The left leg of a shuffling toy robot needs its driven member: a crank swings it 9° each way, 61 times a minute, and it moves the boot. Origin: the hip axis, y back, z up; x is measured outwards from the robot's mid-plane.

- **Hip post:** 5.4 mm, between faces at x 22.2 and 26.6.
- **Crank:** axis at (y, z) = (−6.5, −25), 6.35 mm pin at 4 mm throw, x 22.05 to 26.2. The pin must be free to move up and down.
- **Boot:** pivots 75 mm below the hip in open seats 4.6 mm wide, in walls at x 20.1–21.8 and 37.2–38.9; ribs in the boot close the seats 0.15 mm above the pivots; end stops at x 18.75 and 40.25.
- **Slots it passes through:** x 21.9 to 26.7. In the pelvis, at about z −46 to −36 (the outer wall up to −33), y −18.4 to 6.5; in the boot's top, z −51 to −48, y −15.9 to 4.1 with the leg upright.

A child may pull the boot with 90 N in any direction, also at its outer side, x 54.5. Greased, indoors. 200,000 a year.

A flat bar 4 mm thick fits the 4.8 mm slots with 0.4 mm on each side. It is moulded in PA6 with 30% glass and gated at the hip eye, so that the fibres run along it.

The crank works in an upright slot 6.65 mm wide. The bar widens to 13.8 mm there, which leaves 3.6 mm on each side; below it the bar is 10 mm wide. The hip eye is the smallest section in tension: 2 × 1.8 × 4 = 14.4 mm², or 6 MPa at 90 N.

The ankle has two moulded pivots, 4.4 mm across, with tips at x 19 and 40. Such a wide bearing keeps the boot from rolling sideways. With 90 N in line with the bar, the longer, outer pivot bends at the bar's face by 0.21 N m over 10 mm³, 21 MPa. A downward pull on the boot's outer side is far worse: 30 mm from the bar, it puts 177 N on the outer pivot. If the pivots took it alone, that one would bend by 2.1 N m, 210 MPa, which breaks even PA6 with 30% glass. They hold only if the tilting boot leans on the bar in its top slot soon enough, so this case needs a test before the mould is cut. A forward or backward pull there loads that pivot as much, and the slot grips the bar only once the boot has twisted by some 5°, so it needs the same test. The downward pull also bends the bar itself flatwise, by 90 N × 30 mm = 2.7 N m. Over 10 × 4² / 6 = 27 mm³ that is 100 MPa if the bar takes it alone, about the tensile strength of damp PA6 with 30% glass, so the test must show that the bar holds too. Unfilled ABS, good for some 40 MPa, is no choice here.

Pulled sideways, the bar tilts in its 0.4 mm of end play and leans on the pelvis slot before the eye is clamped. That case needs a test.

The part in build123d (millimetres):

```python
"""Left leg bar. The origin is the robot's, on the ground: the hip axis lies at y 3.5, z 113."""

import math
from build123d import *

DRAFT = 0.01  # the slope of pivots
FOOT_X = 29.5
CRANK, THROW = (-3, 88), 4
LEAD_IN = 0.3
CRANK_PIN = 6.4
HIPS = [(3.5, 113), (-16, 100.3)]
LEG = 75
POST_D = 5.4
TRUNNION_D = 4.4
BLADES_X = [(22.3, 26.3), (28.3, 32.3)]
BAR = [(-0.6, 115), (-9.9, 97, 10), (-9.9, 81, 6), (-7.4, 76, 10), (-7.4, 57, 30), (0.2, 36.8), (7, 38.6), (2.6, 57, 30), (2.6, 76, 10), (3.9, 81, 10), (3.9, 98, 20), (7.8, 111.8)]
EYE_R, HEEL_R = 4.6, 3.7
TRUNNIONS_X = [(-10.5, 10.5), (-5.8, 7.4)]


def spot(axis, u, v, w):
    """The point at w along the axis and (u, v) across it."""
    return Vector({"x": (w, u, v), "y": (u, w, v), "z": (u, v, w)}[axis])


def outline(corners, axis, w, inset=0.0):
    """A wire of lines and corner arcs across the axis at w, drawn in by inset."""
    points = [complex(*c[:2]) for c in corners]
    hand = math.copysign(1, sum((a.conjugate() * b).imag for a, b in zip(points, points[1:] + points[:1])))
    turns = []
    for k, p in enumerate(points):
        a, b = p - points[k - 1], points[(k + 1) % len(points)] - p
        a, b = a / abs(a), b / abs(b)
        bend = math.atan2((b / a).imag, (b / a).real)
        across = 1j * (a + b) / abs(a + b)
        p += across * hand * inset / math.cos(bend / 2)
        if len(corners[k]) > 2 and corners[k][2]:
            radius = max(corners[k][2] - inset * hand * math.copysign(1, bend), 0.3)
            run = radius * math.tan(abs(bend) / 2)
            turn = [p - a * run, p + across * math.copysign(radius / math.cos(bend / 2) - radius, bend), p + b * run]
        else:
            turn = [p]
        turns.append([spot(axis, q.real, q.imag, w) for q in turn])
    edges = []
    for turn, following in zip(turns, turns[1:] + turns[:1]):
        edges += [Edge.make_three_point_arc(*turn)] if len(turn) > 1 else []
        edges.append(Edge.make_line(turn[-1], following[0]))
    return Wire(edges)


def turned(profile, axis, at=(0, 0)):
    """A body of revolution from (radius, place along the axis)."""
    section = Wire.make_polygon([spot(axis, at[0] + 0.6 * r, at[1] + 0.8 * r, w) for r, w in profile])
    return Solid.revolve(Face(section), 360, Axis(spot(axis, *at, 0), spot(axis, 0, 0, 1)))


def ankles():
    """(y, z) of this bar's ankle pivots, then of another leg member's, which isn't built here."""
    return [(y, z - LEG) for y, z in HIPS]


def trunnion(at, root, tips):
    """Two pivots in line, with draft from the blade's middle."""
    radius, pivots = TRUNNION_D / 2, []
    for tip in tips:
        neck = tip - math.copysign(LEAD_IN, tip - root)
        pivots.append(turned([(0, tip), (radius - LEAD_IN, tip), (radius, neck), (radius + abs(neck - root) * DRAFT, root), (0, root)], "x", at))
    return pivots


def blade(corners, hip, ankle, start, end, slot=False):
    """A flat leg member with its hip eye."""
    with BuildPart() as part:
        with BuildSketch(Plane.YZ.offset(start)):
            add(Face(outline(corners, "z", 0)))
            for at, radius, mode in ((hip, EYE_R, Mode.ADD), (ankle, HEEL_R, Mode.ADD), (hip, POST_D / 2 + 0.1, Mode.SUBTRACT)):
                with Locations(at):
                    Circle(radius, mode=mode)
            if slot:
                with Locations(CRANK):
                    SlotCenterToCenter(2 * THROW + 0.8, CRANK_PIN + 0.25, rotation=90, mode=Mode.SUBTRACT)
        extrude(amount=end - start, dir=(1, 0, 0))
    return part.part


with BuildPart() as bar:
    add(blade(BAR, HIPS[0], ankles()[0], *BLADES_X[0], slot=True))
    add(trunnion(ankles()[0], sum(BLADES_X[0]) / 2, [FOOT_X + x for x in TRUNNIONS_X[0]]))

result = bar.part
```
